- It carries a 7.5 kW motor under a gearbox and sets the tension of the belts between them.
- Datum: x from the stud row nearest the belts, y from the motor's middle.
- Four upright M16 studs at x 0 and 230, y ±170. Nuts above and below the plate set its height.
- Motor: 53 kg, IEC 132M feet with M10 bolts at x 19 and 197, y ±108.
- Belts pull upward at x -110. Peak torque is 74 N m on a 160 mm pulley. Counting both strands as twice the driving force gives 2 x 74 / 0.08 = 1.85 kN.
- Housing walls: inner faces at x -41 and y ±326.
- Indoors, dusty, hidden behind panels.
- Yearly need: 60.

The belts pull the motor up, and they do so 110 mm outside the first pair of studs. Leaving out the motor's weight and torque, about 0.1 kN a stud each and opposed at the worst one, that pair holds 1.85 x 340 / 230 = 2.7 kN, or 1.37 kN a stud.

I use one flat plate of S235, 15 mm thick. The studs stand 62 mm outside the motor's bolts, so the plate bends there. A strip 56 mm wide at the stud has 45 mm left beside the bolt hole: 1,370 x 62 / (45 x 15² / 6) = 50 N/mm². That is low enough to do without ribs or welding.

The plate measures 286 x 396 mm. It reaches 28 mm past each stud, so the nuts bear on their whole face, and it stays clear of the housing.

The stud holes are 17.5 mm, which lets the plate tilt a little while the four nuts are set one by one. The motor's holes are 11 mm. All are laser cut with the outline, and then the plate only needs paint.

CAD program (CadQuery, mm):

```python
"""Motor plate. The stud row nearest the belts lies at x = 55 here, so x is 55 more than in the brief; the motor stands on z = 0."""

import itertools
import cadquery as cq

CLEARANCE = {3: 3.4, 4: 4.5, 5: 5.5, 6: 6.6, 8: 9, 10: 11, 12: 13.5, 16: 17.5, 20: 22}  # ISO 273, medium
MOTOR_A = 216
MOTOR_B = 178
MOTOR_C = 89
PULLEY_X = -15  # shoulders of the motor and input shafts
MOTOR_PLATE_T = 15
MOTOR_BOLT_XS = (PULLEY_X + MOTOR_C, PULLEY_X + MOTOR_C + MOTOR_B)
JACK_XS, JACK_Y = (55, 285), 170


def both(half):
    return (-half, half)


def grid(xs, ys):
    return list(itertools.product(xs, ys))


plate = (
    cq.Workplane("XY")
    .center(sum(JACK_XS) / 2, 0)
    .rect(JACK_XS[1] - JACK_XS[0] + 2 * 28, 2 * (JACK_Y + 28))
    .extrude(-MOTOR_PLATE_T)
    .edges("|Z")
    .fillet(15)
)
jack_holes = (
    cq.Workplane("XY")
    .pushPoints(grid(JACK_XS, both(JACK_Y)))
    .circle(CLEARANCE[16] / 2)
    .extrude(-MOTOR_PLATE_T)
)
motor_holes = (
    cq.Workplane("XY")
    .pushPoints(grid(MOTOR_BOLT_XS, both(MOTOR_A / 2)))
    .circle(CLEARANCE[10] / 2)
    .extrude(-MOTOR_PLATE_T)
)

result = plate.cut(jack_holes).cut(motor_holes)
```
